Where a mill's shaft leaves the housing, a soft PTFE ring stands 0.75 mm clear of the 115 mm journal. The ring is 170 mm outside and 6 mm thick, in two halves. It lies between two flat steel cover plates of 284 mm diameter. Four M10 screws clamp the stack to the wall, evenly spaced on a radius of 127 mm, the first at 45 degrees to the joint between the plates' halves.

Please design what fills the space round the ring. It must keep the ring central, and keep the screws from crushing it. It has to come off with the shaft and bearing in place, and dust must not find a straight path along the shaft through the joints. The air is full of wood dust, and the inside is under 3 kPa of suction. There is one such seal at each end of the mill, and 20 mills a year.

PTFE creeps under a clamp load, so the screws must pull against steel. This piece is 6 mm S235, the same thickness as the ring, and it carries the clamping all round.

It is a half ring, two to a seal and 80 a year, because a closed one could only come off over the end of the shaft. Each half is cut back 0.1 mm at the joint, so a pair never butts before it is in place. The joint lies midway between two screws, which leaves two 11 mm holes in each half. Turned a quarter against the cover plates, its joints cross theirs.

The bore is 170 mm, the ring's own diameter, and that centres it. The outside matches the plates at 284 mm and leaves 9.5 mm beyond the screw holes. All of it is a flat outline, so laser cutting finishes it but for paint.

The part in FreeCAD (millimetres):

```python
"""Seal spacer. It centres the ring, and takes the pull of the screws."""

import FreeCAD as App
import Part
from FreeCAD import Vector
from math import cos, radians, sin, sqrt

SEAL_R = 142
SEAL_SCREW_R = 127
SEAL_RING_D = 170
SEAL_RING_T = 6
SEAL_SPLIT = 0.2

CLEAR = {4: 4.5, 5: 5.5, 6: 6.6, 8: 9, 10: 11, 12: 13.5, 16: 17.5, 20: 22, 24: 26}  # clearance holes
outside = 2 * SEAL_R
bore = SEAL_RING_D
thick = SEAL_RING_T

# Half ring, with its straight ends half the split away from the centre line
x = SEAL_SPLIT / 2
y_out = sqrt((outside / 2) ** 2 - x ** 2)
y_in = sqrt((bore / 2) ** 2 - x ** 2)
profile = Part.Wire([
    Part.Arc(Vector(x, -y_out, 0), Vector(outside / 2, 0, 0), Vector(x, y_out, 0)).toShape(),
    Part.LineSegment(Vector(x, y_out, 0), Vector(x, y_in, 0)).toShape(),
    Part.Arc(Vector(x, y_in, 0), Vector(bore / 2, 0, 0), Vector(x, -y_in, 0)).toShape(),
    Part.LineSegment(Vector(x, -y_in, 0), Vector(x, -y_out, 0)).toShape(),
])
half = Part.Face(profile).extrude(Vector(0, 0, thick))

# Screw holes
for angle in (-45, 45):
    centre = Vector(SEAL_SCREW_R * cos(radians(angle)), SEAL_SCREW_R * sin(radians(angle)), -1)
    half = half.cut(Part.makeCylinder(CLEAR[10] / 2, thick + 2, centre))

result = half
Part.show(result)
```
